The auger of our snow blower is built in four sections on one 25 mm shaft, two on each side of a gearbox. Design the core that carries the blades of one section; that makes 1,200 a year.

From the machine's middle, the gearbox ends at 46 mm and the end bearing begins at 472 mm. Two sections share that space.

Each section is driven by its own M6 shear bolt, straight through shaft and core, which parts at 100 N m. After that the section must turn freely on the shaft until the owner fits a new bolt. Two steel blades with 32.4 mm bores sit on each core and pass it their full torque. Snow, salt and grit get everywhere.

Stock tube already has the right shape: 32 mm outside for the blades' bores, 3 mm wall, so 26 mm inside. That leaves 0.5 mm a side on the shaft, and a new section spins freely once its bolt has gone. A plain tube wouldn't stay so: salt water gets into the gap, no grease can, and a section that rusts fast to the shaft is driven on after its bolt has parted. So each tube has a grease nipple: a 5 mm hole through one wall, 20 mm from the bolt's hole, with a plain M6 nut welded over it to hold an M6 nipple clear of the shaft. The gap is filled with grease at assembly and again each season.

The length follows from the space. Two sections share 426 mm; at 212 mm each they leave 2 mm over for running clearance.

The wall is settled by the shear bolt. 100 N m on a 25 mm shaft is 4,000 N at each side, and 4,000 / (6 x 3) = 222 MPa presses on the hole's edge. A 2 mm wall would see 333 MPa, well above the steel's yield of 235.

Mild steel welds readily to the blades. The tube is sawn to length, and one 6.2 mm hole is drilled across its middle in a jig. The nipple adds its 5 mm hole, drilled in the same jig, and the welding of its nut.

CAD program (OpenSCAD, mm):

```openscad
// Auger tube, drawn about its own middle: the shaft runs along z, the shear bolt along x.

$fn = 96;

AUGER_LEAD = 212;
AUGER_TUBE = 32;
AUGER_TUBE_WALL = 3;
SHEAR = 6;
// the grease nipple's distance from the shear bolt, its hole in the wall and its thread
NIPPLE_AT = 20;
NIPPLE_HOLE = 5;
NIPPLE_THREAD = 6;
// plain M6 nut, drawn sunk into the wall, as its weld fills the gap under it
NUT_FLATS = 10;
NUT_H = 5.2;
NUT_SUNK = 2;

eps = 0.01;

// A cylinder along x by its ends, at height z.
module rod(start, end, diameter, z = 0) {
    translate([start, 0, z])
        rotate([90, 0, 90])
            cylinder(h = end - start, d = diameter);
}

difference() {
    union() {
        cylinder(h = AUGER_LEAD, d = AUGER_TUBE, center = true);
        translate([AUGER_TUBE / 2 - NUT_SUNK, 0, NIPPLE_AT])
            rotate([90, 0, 90])
                cylinder(h = NUT_SUNK + NUT_H, d = NUT_FLATS / cos(30), $fn = 6);
    }
    cylinder(h = AUGER_LEAD + 2 * eps, d = AUGER_TUBE - 2 * AUGER_TUBE_WALL, center = true);
    rod(-AUGER_TUBE, AUGER_TUBE, SHEAR + 0.2);
    rod(0, AUGER_TUBE, NIPPLE_HOLE, NIPPLE_AT);
    rod(AUGER_TUBE / 2, AUGER_TUBE, NIPPLE_THREAD, NIPPLE_AT);
}
```
